Each of 200,000 fan modules a year needs one part that locks it in its cage pocket against a 40 N upward pull and lets go under a thumb force of at most 15 N. Measured outward from the inner face of the module's 1 mm steel web and up from the floor, the web has a 20 mm wide slot open upward from 15.5 mm, and rivets of 2.5 mm at 11 mm height on the centre line and at 6 mm height, 9.5 mm to each side; a cage key 5 mm wide and 4 mm high passes through the web's lower edge. The pocket wall lies 1.0 to 1.4 mm out and is 50 mm high, with a central window 6 mm wide from 35 to 43 mm height, while the fan has a flat side 1.25 mm inward between 20 and 40 mm height and curves away above it.

The part must stay springy while it rests bent against the wall, so it is 0.7 mm C45 strip, formed soft in a progressive die, then spring-tempered and coated.

A root 27 mm wide spreads over the three rivets, with a notch for the cage key. Above it a 14 mm leaf leans out 4.5° through the slot. The catch is lanced from the leaf: 1.2 mm high, ramped below so that the wall pushes it in, and square on top at 42.5 mm to hold under the window's edge.

From top rivet to tab is 47 mm, the first 4 mm of it in the wide root, which gives 3 x 205,000 / (43³ / 0.40 + (47³ - 43³) / 0.77) = 2.7 N/mm. The catch clears the wall at about 4.4 mm and 12 N. The fan's flat side stops the leaf about 1 mm later.

From 48 mm up the leaf steps inward and curls over to a smooth tab, with an inside radius of 1.1 mm.

CAD program (OpenSCAD, mm):

```openscad
// Latch. The web's inner face lies at x = -31 and outward is -x; z is the height above the floor.

$fn = 96;
eps = 0.001;

HEIGHT = 60;
WEB_X = -31;
NOTCH_W = 6;
NOTCH_H = 5.5;
RIVETS = [[0, 11], [-9.5, 6], [9.5, 6]];
LEAF_T = 0.7;
LEAF_W = 14;
LEAF_R = 1.1;
LEAF_Z = 16.5;
LEAN = 4.5;
KNEE_Z = 48;
NECK_X = -30.3;
NECK_Z = 54;
CURL_Z = 57.7;
TAB_DROP = 1;
ROOT_W = 27;
ROOT_SPAN = [2, 15];
ROOT_HOLE = 2.8;
CATCH_Z = 42.5;
CATCH_W = 4.4;
CATCH_L = 6.5;
CATCH_H = 1.2;

// The leaning leaf's outer face at height z.
function leaf_x(z) = WEB_X - (z - LEAF_Z) * tan(LEAN);

// Points of an arc from angle a to angle b.
function arc(center, radius, a, b) =
    let (steps = ceil(abs(b - a) * $fn / 360))
    [for (i = [0:steps])
        let (t = a + (b - a) * i / steps)
        center + radius * [cos(t), sin(t)]];

function reversed(points) = [for (i = [len(points) - 1:-1:0]) points[i]];

// The latch seen flat as (y, z): the root with its rivet holes, and the leaf up to length.
module latch_plan(length) {
    difference() {
        offset(r = 1) offset(delta = -1)
        offset(r = -1) offset(delta = 1)
        difference() {
            union() {
                translate([-ROOT_W / 2, ROOT_SPAN[0]])
                    square([ROOT_W, ROOT_SPAN[1] - ROOT_SPAN[0]]);
                translate([-LEAF_W / 2, ROOT_SPAN[0]])
                    square([LEAF_W, length - ROOT_SPAN[0]]);
            }
            square([NOTCH_W + 1, 2 * NOTCH_H + 1], center = true);
        }
        for (p = RIVETS)
            translate(p) circle(d = ROOT_HOLE);
    }
}

// The strip's middle as (x, z), from the root's edge to where the curl begins.
leaf_line = [
    [WEB_X + LEAF_T / 2, ROOT_SPAN[0]],
    [WEB_X + LEAF_T / 2, LEAF_Z],
    [leaf_x(KNEE_Z) + LEAF_T / 2, KNEE_Z],
    [NECK_X, NECK_Z],
    [NECK_X, CURL_Z]
];

// The angle of the outward normal on run i of the strip's middle.
function normal_angle(i) =
    let (run = leaf_line[i + 1] - leaf_line[i])
    atan2(run[1], run[0]) + 90;

// The strip's bends as arc points, at d from its middle; outwards (-x) is positive.
function leaf_bends(radius, d) = [
    for (i = [1:len(leaf_line) - 2])
        let (
            a = normal_angle(i - 1),
            b = normal_angle(i),
            m = [cos(a), sin(a)],
            n = [cos(b), sin(b)],
            side = b > a ? 1 : -1,
            center = leaf_line[i] + (m + n) * (side * radius / (1 + m * n))
        )
        for (p = arc(center, d - side * radius, a, b)) p
];

// The catch's shape, standing on z = 0 with its cut face at y = 0; its base reaches eps below.
module hood() {
    top = CATCH_W / 2 - CATCH_H;
    intersection() {
        rotate([90, 0, 0])
            linear_extrude(CATCH_L)
                polygon([
                    [-CATCH_W / 2, -eps], [CATCH_W / 2, -eps], [CATCH_W / 2, 0],
                    [top, CATCH_H], [-top, CATCH_H], [-CATCH_W / 2, 0]
                ]);
        // ramp
        rotate([90, 0, 90])
            linear_extrude(2 * CATCH_W, center = true)
                polygon([[-CATCH_L, -eps], [0, -eps], [0, CATCH_H], [-CATCH_L, 0]]);
    }
}

r = LEAF_R + LEAF_T / 2;

// up the inner side, round the curl and its tab, and down the outer side
module strip() {
    curl = [NECK_X - r, CURL_Z];
    polygon(concat(
        [[WEB_X + LEAF_T, ROOT_SPAN[0] - eps]],
        leaf_bends(r, -LEAF_T / 2),
        arc(curl, r + LEAF_T / 2, 0, 180),
        [
            [NECK_X - 2 * r - LEAF_T / 2, CURL_Z - TAB_DROP],
            [NECK_X - 2 * r + LEAF_T / 2, CURL_Z - TAB_DROP]
        ],
        arc(curl, LEAF_R, 180, 0),
        reversed(leaf_bends(r, LEAF_T / 2)),
        [[WEB_X, ROOT_SPAN[0] - eps]]
    ));
}

// Puts children on the leaf's outer face: y up along the leaf, z outwards.
module on_face() {
    translate([leaf_x(CATCH_Z), 0, CATCH_Z])
        rotate([0, -LEAN, 0])
            rotate([90, 0, -90])
                children();
}

module latch() {
    difference() {
        union() {
            intersection() {
                rotate([90, 0, 0])
                    linear_extrude(ROOT_W + 2 * eps, center = true)
                        strip();
                translate([WEB_X, 0, 0])
                    rotate([90, 0, 90])
                        linear_extrude(20, center = true)
                            latch_plan(2 * HEIGHT);
            }
            // the catch: a lanced hood, square on top and ramped below
            on_face() hood();
        }
        on_face() translate([0, eps, -LEAF_T]) hood();
    }
}

latch();
```
